We need the underside panel of a soft sleeve that closes a prosthetic cuff round the forearm; 50 a year.

Positions are x toward the elbow and degrees round the x axis, with 0° at +Y and 90° at +Z. The sleeve's inner face is a straight cone with half-axes (Y × Z) 35 × 38.3 mm at x = 40 and 35.8 × 43.3 mm at x = 240. Its centre lies at y = -1 mm and y = -0.5 mm there.

- One neighbour is sewn on along a line from (116, 215°) to (224, 220°), the other along 300° from x = 130 to 192.
- Outside, the panel carries a closure tape over x = 125 to 200, 222 to 266°.
- Inside, it carries a fastening patch over x = 128 to 147, 236 to 283°. The patch passes up to 29 N of shear to the cuff.
- A liner's rear edge is sewn to the inside near x = 203, from 225 to 275°.

It is worn all day against clothing, gets sweaty, and is washed often.

The panel must join two seams, carry tape and patch on whole cloth, and follow the arm. I cut it flat from 1.5 mm fabric and roll it to the cone. The sleeve is straight along its length, so the piece needs no darts.

The seams set the two long sides. The front edge runs from x = 116 at one seam through 120 and 125 to 130 at the other, which keeps it ahead of both tape and patch. The rear edge slopes from x = 224 to 192, because the second seam is shorter. It bulges to 226 near the first seam and passes x = 220 at 262°, so the tape's rear end at 200 and the liner's seam at 203 both lie on whole cloth.

The 29 N spreads over the sewn edge of the patch, so the panel needs no second layer. Fabric also bends with the arm and stands washing.

The part in build123d (millimetres):

```python
"""Cuff bottom panel."""

import math
from functools import cache
from build123d import *

PANEL_T, LINER_T, TAPE_T, BINDING_W = 1.5, 1, 0.5, 6
FRAME_SLEEVE = [(175, 0.6, 37.2, 42.4), (310, -5.8, 44.1, 46.1)]
CUFF_SLEEVE = [(40, -1, 35, 38.3), (240, -0.5, 35.8, 43.3)]
FRAME_TOP_LINING = [(80, 2.9, 21.4, 26.5), (280, -7, 45.2, 46)]
FRAME_BOTTOM_LINING = [(80, 3.9, 22.4, 26.6), (280, -4, 41.5, 45.4)]
CUFF_TOP_LINING = [(15, -3.1, 24.9, 24.8), (210, 0.8, 36.4, 42.3)]
CUFF_BOTTOM_LINING = [(15, -2, 29.5, 25.4), (210, 0.1, 33.1, 42.1)]
FRAME_OUTSIDE, CUFF_OUTSIDE = ([(x, y, a + PANEL_T, b + PANEL_T) for x, y, a, b in rows] for rows in (FRAME_SLEEVE, CUFF_SLEEVE))
FRAME_SEAMS = [[(189, 110), (225, 101), (263, 94)], [(189, 236), (230, 236), (274, 236)], [(188, 284), (222, 282), (257, 280)], [(188, 348), (221, 354), (254, 360)]]
CUFF_SEAMS = [[(135, 57), (166, 74), (197, 91)], [(112, 166), (170, 172), (226, 178)], [(116, 215), (170, 218), (224, 220)], [(130, 300), (160, 300), (192, 300)]]
FABRIC = {  # cone, thickness, front edge, rear edge, and the seams or free edges between them
    "frame top panel": (FRAME_SLEEVE, PANEL_T, [(188, 50)], [(274, 20), (288, 45), (288, 63), (277, 80)], [(x, a - 360) for x, a in FRAME_SEAMS[3]], FRAME_SEAMS[0]),
    "frame wide strap": (FRAME_SLEEVE, PANEL_T, [(188, 139), (188, 170), (189, 200)], [(254, 114), (248, 142), (255, 164), (266, 178), (279, 185), (291, 190), (297, 202), (294, 216), (283, 229)], FRAME_SEAMS[0], FRAME_SEAMS[1]),
    "frame bottom panel": (FRAME_SLEEVE, PANEL_T, [(188, 260)], [(268, 252), (263, 267)], FRAME_SEAMS[1], FRAME_SEAMS[2]),
    "frame narrow strap": (FRAME_SLEEVE, PANEL_T, [(188, 315)], [(247, 300), (244, 320), (247, 342)], FRAME_SEAMS[2], FRAME_SEAMS[3]),
    "frame top liner": (FRAME_TOP_LINING, LINER_T, [(99, 78), (89, 92), (86, 111), (89, 130), (98, 140)], [(268, 35), (270, 55), (266, 72)], [(116, 62), (165, 25), (213, 10), (256, 14)], [(113, 140), (165, 112), (213, 92), (258, 84)]),
    "frame bottom liner": (FRAME_BOTTOM_LINING, LINER_T, [(99, 258), (89, 272), (86, 291), (89, 310), (98, 320)], [(268, 205), (269, 225), (265, 248)], [(113, 232), (155, 186), (213, 182), (260, 186)], [(113, 320), (165, 296), (213, 274), (256, 266)]),
    "cuff top panel": (CUFF_SLEEVE, PANEL_T, [(128, 89), (121, 112), (116, 135)], [(208, 104), (217, 119), (225, 141), (228, 161)], CUFF_SEAMS[0], CUFF_SEAMS[1]),
    "cuff flap strap": (CUFF_SLEEVE, PANEL_T, [(104, 180), (92, 180), (78, 170), (62, 166), (52, 174), (52, 187), (62, 194), (80, 197), (100, 200), (112, 206)], [(221, 192), (221, 206)], CUFF_SEAMS[1], CUFF_SEAMS[2]),
    "cuff bottom panel": (CUFF_SLEEVE, PANEL_T, [(120, 245), (125, 275)], [(226, 240), (220, 262), (207, 284)], CUFF_SEAMS[2], CUFF_SEAMS[3]),
    "cuff wide strap": (CUFF_SLEEVE, PANEL_T, [(118, -35), (113, 0), (116, 32), (127, 46)], [(186, -30), (185, 5), (183, 38), (192, 64)], [(x, a - 360) for x, a in CUFF_SEAMS[3]], CUFF_SEAMS[0]),
    "cuff top liner": (CUFF_TOP_LINING, LINER_T, [(38, 62), (29, 85), (34, 108)], [(205, 106), (207, 124), (204, 143)], [(55, 50), (100, 52), (150, 62), (196, 92)], [(50, 122), (100, 143), (150, 153), (198, 156)]),
    "cuff bottom liner": (CUFF_BOTTOM_LINING, LINER_T, [(38, 186), (32, 198), (26, 217), (24, 235), (30, 265), (37, 291)], [(203, 225), (204, 250), (202, 275)], [(47, 180), (90, 184), (150, 196), (198, 204)], [(47, 309), (100, 308), (150, 302), (194, 294)]),
}


def binding(cone_rows, name):
    """The tape along a panel's rear edge."""
    *_, rear, first, second = FABRIC[name]
    ends = [[(x - BINDING_W, a - (a - before) * BINDING_W / (x - x_before)), (x, a)] for (x_before, before), (x, a) in (first[-2:], second[-2:])]
    return cone_rows, TAPE_T, [(x - BINDING_W, a) for x, a in rear], rear, *ends


FABRIC |= {f"{kind} {edge} binding": binding(rows, f"{kind} {name}") for kind, rows in (("frame", FRAME_OUTSIDE), ("cuff", CUFF_OUTSIDE)) for edge, name in (("top", "top panel"), ("strap", "wide strap"))}


def cone(rows, grow=0.0):
    """A smooth solid through elliptic sections."""
    rings = []
    for x, y, a, b in rows:
        ring = Edge.make_circle(1, Plane((0, 0, 0), x_dir=(0, -1, 0), z_dir=(1, 0, 0)))
        rings.append(Wire([ring.transform_geometry(Matrix([[1, 0, 0, x], [0, a + grow, 0, y], [0, 0, b + grow, 0]]))]))
    return Solid.make_loft(rings)


def fan(edges, near=4, far=60):
    """All that lies behind an outline drawn round the X axis; its sides are radial, so it cuts a tube's wall square."""
    angles = [a for edge in edges for _, a in edge]
    facing = (min(angles) + max(angles)) / 2
    curves = [Edge.make_spline([Vector(x, a) for x, a in edge]) for edge in edges]
    spots = [[curve @ (k / (3 * len(edge))) for k in range(3 * len(edge) + 1)] for curve, edge in zip(curves, edges)]
    wires = [Wire([Edge.make_spline([Vector(p.X, d, d * math.tan(math.radians(p.Y - facing))) for p in row], parameters=list(range(len(row)))) for row in spots]) for d in (near, far)]
    sides = [Face.make_surface_from_curves(a, b) for a, b in zip(wires[0].edges(), wires[1].edges())]
    return Solid(Shell([*sides, *map(Face, wires)])).fix().rotate(Axis.X, facing)


@cache
def panel(name):
    """One panel of a supporter, as it lies round the frame."""
    rows, thickness, front, rear, first, second = FABRIC[name]
    with BuildPart() as part:
        add(cone(rows, thickness))
        add(cone(rows), mode=Mode.SUBTRACT)
        add(fan([[first[0], *front, second[0]], second, [second[-1], *rear[::-1], first[-1]], first[::-1]]), mode=Mode.INTERSECT)
    return part.part


result = panel('cuff bottom panel')
```
